- Underside of a drone's left wing; it gives the aerofoil its shape and closes the wing box.
- Datum: x aft, y outward from the aircraft's centreline. The outer surface is supplied, from y 375.3 to the tip at y 1,000; chord 414 mm at the root.
- Upper skin: meets this one at the leading edge over an inner joining strip, with 0.14 mm of glue.
- Inside: ribs at y 377, 560, 730 and 890; spanwise webs leave panels under 100 mm wide.
- Elevon: its hinge runs from (500, 375), swept 16.9°, out to y 970.
- Servo cover: 56 × 54 mm, centred 57 mm ahead of the hinge and 242 mm along it.
- Air load at 5 g: about 330 Pa.
- Outdoors in sun; 60 a year, at low tool cost.

The skin is large, thin and gently curved, and only 60 are needed. Vacuum-forming ABS in a hollow tool suits that: the tool is simple, and the outside takes its shape from it. Laminate would be lighter and stiffer but takes hours of lay-up for each skin.

The wall is 0.78 mm. Taking a 100 mm panel as held at both edges, 330 Pa gives 0.00033 × 100² / (2 × 0.78²) = 2.7 MPa and a bulge of about 0.9 mm. Strength is ample, and stiffness depends on the webs.

A router trims the edges after forming. The skin stops 4.6 mm ahead of the hinge at the root and 3.6 mm at the tip, with a 1.6 mm radius in the outer corner of the cut-out. The servo opening leaves 0.4 mm round its cover. Half the glue gap is taken off at the leading edge. White paint keeps the sun's heat down, which matters because ABS grows more than the wood and carbon inside.

The model, in CadQuery:

```python
"""Port lower skin. It is drawn with y outward and mirrored at the end, so the finished part lies at y -375.3 to -1000; z counts up from the chord plane."""

import math
import cadquery as cq

HALF_SPAN, JOINT_Y, JOINT_GAP = 1000, 375, 0.6
NOSE_X, LEAD_SWEEP, NOSE_ROUND = -25, 28.5, 6
TAIL_X, TRAIL_SWEEP, TAIL_ROUND, TRAIL_HALF = 505, 13.1, 20, 1.4
TIP_ROWS = [(870, 0), (905, 2), (935, 10), (960, 30), (979, 62), (991, 105), (997, 150), (HALF_SPAN, 205)]  # y, how far the leading edge falls back
WING_ROWS = [(0, 88, 0.43, 0.54, 1.55, 58, 0.32), (65, 85, 0.41, 0.63, 1.7, 53, 0.33), (110, 76, 0.40, 0.71, 1.8, 43, 0.34),
             (160, 58, 0.38, 0.73, 1.8, 31, 0.34), (220, 42, 0.34, 0.67, 1.8, 21, 0.33), (290, 31, 0.28, 0.59, 1.8, 17, 0.31),
             (JOINT_Y, 27, 0.25, 0.52, 1.75, 16, 0.30), (870, 17, 0.27, 0.52, 1.5, 9, 0.30), (935, 14, 0.28, 0.52, 1.4, 7.5, 0.30),
             (979, 8.5, 0.32, 0.52, 1.3, 5, 0.32), (997, 3.5, 0.38, 0.5, 1.2, 2.8, 0.38), (HALF_SPAN, 1.6, 0.4, 0.5, 1.2, 1.6, 0.4)]
BELLY_NOSE, BELLY_REFLEX = 0.5, 1.4
WING_STATIONS = (JOINT_Y + JOINT_GAP / 2, *range(410, 870, 32), 884, 905, 922, 937, 950, 961, 971, 979, 986, 991, 994, 996, 997.5, 998.8, HALF_SPAN)
CHORD_POINTS = 16
WING_SKIN = 0.78
BOND = 0.14
HINGE_X = 500
HINGE_SWEEP = 16.9
ELEVON_Y = 970
SKIN_EDGE = (4.6, 3.6)  # the skins end so far ahead of the hinge, at root and tip
HORN_AT = 262
COVER_SIZE = (56, 54)
COVER_CENTRE = (-57, HORN_AT - 20)
COVER_GAP = 0.4


def cos(a):
    return math.cos(math.radians(a))


def tan(a):
    return math.tan(math.radians(a))


def between(rows, at):
    """A table's row at any station, on curves that pass through its rows and never overshoot them."""
    rates = [[(v - u) / (b[0] - a[0]) for u, v in zip(a, b)] for a, b in zip(rows, rows[1:])]
    first = rates[0] if rows[0][0] else [1] + [0] * len(rows[0])  # level on the centreline
    slopes = [first, *([2 * p * q / (p + q) if p * q > 0 else 0 for p, q in zip(a, b)] for a, b in zip(rates, rates[1:])), rates[-1]]
    k = min(max(sum(r[0] <= at for r in rows) - 1, 0), len(rows) - 2)
    h = rows[k + 1][0] - rows[k][0]
    t = (at - rows[k][0]) / h
    return [(1 + 2 * t) * (1 - t) ** 2 * a + t * (1 - t) ** 2 * h * p + t * t * (3 - 2 * t) * b + t * t * (t - 1) * h * q
            for a, b, p, q in zip(rows[k], rows[k + 1], slopes[k], slopes[k + 1])][1:]


def lead(y):
    return NOSE_X + tan(LEAD_SWEEP) * math.hypot(y, NOSE_ROUND) + (between(TIP_ROWS, abs(y))[0] if abs(y) > TIP_ROWS[0][0] else 0)


def trail(y):
    return TAIL_X + tan(TRAIL_SWEEP) * math.hypot(y, TAIL_ROUND)


def wing_row(y):
    return between(WING_ROWS, abs(y))


def aerofoil(s, high, at, nose, reflex, edge):
    """Height of a reflexed section at the fraction s of its chord."""
    if s < at:
        return high * (1 - (1 - max(s, 0) / at) ** 2) ** nose
    u = (s - at) / (1 - at)
    return edge + (high - edge) * (1 - reflex * u * u + (reflex - 1) * u ** 3)


def height(x, y, side):
    crown, at, nose, reflex, belly, belly_at = wing_row(y)
    shape = (crown, at, nose, reflex) if side > 0 else (belly, belly_at, BELLY_NOSE, BELLY_REFLEX)
    return aerofoil((x - lead(y)) / (trail(y) - lead(y)), *shape, TRAIL_HALF)


def normal(x, y, side, step=0.01):
    dx, dy = height(x + step, y, side) - height(x - step, y, side), height(x, y + step, side) - height(x, y - step, side)
    return cq.Vector(-dx, -dy, 2 * step * side).normalized()


def side_points(y, side, depth):
    """One side of the section at y, from the leading edge aft."""
    a, b = lead(y), trail(y)
    points = [cq.Vector(a + depth * min(math.hypot(1, (lead(y + 0.01) - a) / 0.01), 16), y, 0)]
    for k in range(1, CHORD_POINTS + 1):
        x = a + (b - a) * (1 - cos(90 * k / CHORD_POINTS))
        n = normal(x, y, side)
        reach = depth / max(1 - n.y ** 2, 0.1)
        x_in = b - depth if k == CHORD_POINTS else max(x - reach * n.x, points[0].x + 0.6 * (x - a))
        points.append(cq.Vector(x_in, y, side * max(height(x, y, side) - reach * abs(n.z), min(0.35, 0.5 * height(x, y, side)))))
    return points


def curve(points):
    return cq.Edge.makeSpline(points, parameters=list(range(len(points))))


HINGE = cq.Plane(origin=(HINGE_X, JOINT_Y, 0), xDir=(1, 0, 0), normal=(0, 0, 1)).rotated((0, 0, -HINGE_SWEEP))  # y runs outward along the hinge, x aft


def hinge_x(y):
    return HINGE_X + (y - JOINT_Y) * tan(HINGE_SWEEP)


def elevon_cutout():
    """The skins' edge ahead of the elevon and beside it."""
    return [(hinge_x(JOINT_Y - 10) - SKIN_EDGE[0], JOINT_Y - 10), (hinge_x(ELEVON_Y) - SKIN_EDGE[1], ELEVON_Y), (trail(ELEVON_Y) + 10, ELEVON_Y)]


def servo_column(grow=0.0):
    return (
        cq.Workplane(HINGE)
        .center(*COVER_CENTRE)
        .rect(COVER_SIZE[0] + 2 * grow, COVER_SIZE[1] + 2 * grow)
        .extrude(-30)
        .edges("|Z")
        .fillet(max(5 + grow, 2))
    )


def half_wing(stations, side, depth, rim):
    """The solid between the plane z = rim and one side of the wing, or a layer so deep under it."""
    sections = []
    for y in stations:
        points = side_points(y, side, depth)
        points[0] = cq.Vector(points[0].x, y, side * BOND / 2)
        base = [cq.Vector(points[-1].x, y, rim)]
        if rim != side * BOND / 2:
            base.append(cq.Vector(points[0].x, y, rim))
        outline = cq.Wire.makePolygon([points[-1], *base, points[0]], close=False)
        sections.append(cq.Wire.assembleEdges([curve(points), *outline.Edges()]))
    return cq.Workplane(obj=cq.Solid.makeLoft(sections))


def elevon_room():
    edge = elevon_cutout()
    return (
        cq.Workplane("XY")
        .polyline([*edge[::-1], (edge[2][0], edge[0][1])])
        .close()
        .extrude(-40)
        .edges("|Z")
        .edges(cq.selectors.NearestToPointSelector((*edge[1], -20)))
        .fillet(1.6)
    )


side = -1
inner_stations = (JOINT_Y - 1, *WING_STATIONS[1:-5], 993.3, 995.3, 996.8, 998.1, 999.1)

result = (
    half_wing(WING_STATIONS, side, 0, side * BOND / 2)
    .cut(half_wing(inner_stations, side, WING_SKIN, -side))
    .cut(elevon_room())
    .cut(servo_column(COVER_GAP))
    .mirror("XZ")
)
```
